Needed: the link between a robot's pitman arm and one front wheel's knuckle, 300 a year.

- It joins two bought rod ends with male, right-hand M10 threads. Their ball centres stand 236 mm apart with the wheels straight.
- On each rod end, the lock nut's face that the link meets is 24 mm from the ball's centre, and the shank's tip 48 mm.
- The wheel's toe is set here at assembly and after repairs, by screwing a rod end in or out and locking it with a thin nut.
- Largest push or pull: 1.0 kN, when a kerb makes the steering clutch slip.
- It moves with the suspension, in open air with spray and grit.

Between the rod ends' seats there remain 236 - 2 × 24 = 188 mm, straight, with equal ends. A sawn length of round bar does that, tapped M10 at both ends.

The thread sets the diameter. A 15.9 mm bar leaves 2.9 mm of wall round an M10, or 119 mm² of metal, which 1.0 kN loads to about 8 MPa. As a plain pinned bar over 236 mm it would buckle only near 38 kN, so aluminium is ample and keeps weight off the moving linkage.

Each thread is 28 mm deep for a shank that enters 24 mm, which leaves 4 mm to shorten the link. Half a turn moves a ball 0.75 mm. Powder coat keeps off the spray.

CAD program (build123d, mm):

```python
"""Tie rod."""

from build123d import *

BASE = (Align.CENTER, Align.CENTER, Align.MIN)
Z = Vector(0, 0, 1)
HEAVY = 6.35
PITCH = {2.5: 0.45, 3: 0.5, 4: 0.7, 5: 0.8, 6: 1, 8: 1.25, 10: 1.5, 12: 1.75, 16: 2}


def hole(at, along, d, depth, **more):
    return dict(at=tuple(Vector(at)), along=tuple(Vector(along)), d=d, depth=depth, **more)


def tapped(at, along, size, deep, through=False):
    return hole(at, along, round(size - PITCH[size], 1), deep if through else deep + 3 * PITCH[size], tap=size, tap_depth=deep)


def drill(holes):
    """Cuts holes from the piece being built. Threads stand at their major diameter."""
    cutters = []
    for h in holes:
        sizes = [(h.get("ream", h["d"]), h["depth"])] + ([(h["tap"], h["tap_depth"])] if "tap" in h else [])
        cutters += [Solid.make_cylinder(d / 2, depth, Plane(h["at"], z_dir=h["along"])) for d, depth in sizes]
    add(cutters, mode=Mode.SUBTRACT)


TYRE_R = 210
UPPER_BALL_Z = 272
ROD_ENDS = {10: (28, 10.5, 19, 16, 24, 48), 16: (42, 15, 28.5, 22, 35, 66)}  # head across and wide, ball; from the ball to its spacer's face, to the face that it is screwed into, to the shank's tip
(BALL_HALF, ROD_END_SEAT), (LOWER_BALL_HALF, LOWER_SEAT) = (sizes[3:5] for sizes in ROD_ENDS.values())  # the lower wishbone carries the spring, and takes the M16
KNUCKLE_SEAT = UPPER_BALL_Z - BALL_HALF - HEAVY - TYRE_R
TIE_Y, TIE_OUT, TIE_IN, TIE_RISE = 100, 250, 16, 31  # the tie rods slope like the wishbones, so that the wheels keep their toe over bumps
TIE_Z = TYRE_R + KNUCKLE_SEAT - BALL_HALF
TIE_BALLS = Vector(TIE_IN, TIE_Y, TIE_Z + TIE_RISE), Vector(TIE_OUT, TIE_Y, TIE_Z)
TIE_D, TIE_L = 15.875, (TIE_BALLS[1] - TIE_BALLS[0]).length - 2 * ROD_END_SEAT  # the toe is set by half turns of a rod end
TIE_HOLES = [tapped((0, 0, 0), Z, 10, 28), tapped((0, 0, TIE_L), -Z, 10, 28)]

with BuildPart() as tie:
    Cylinder(TIE_D / 2, TIE_L, align=BASE)
    drill(TIE_HOLES)

result = tie.part
```
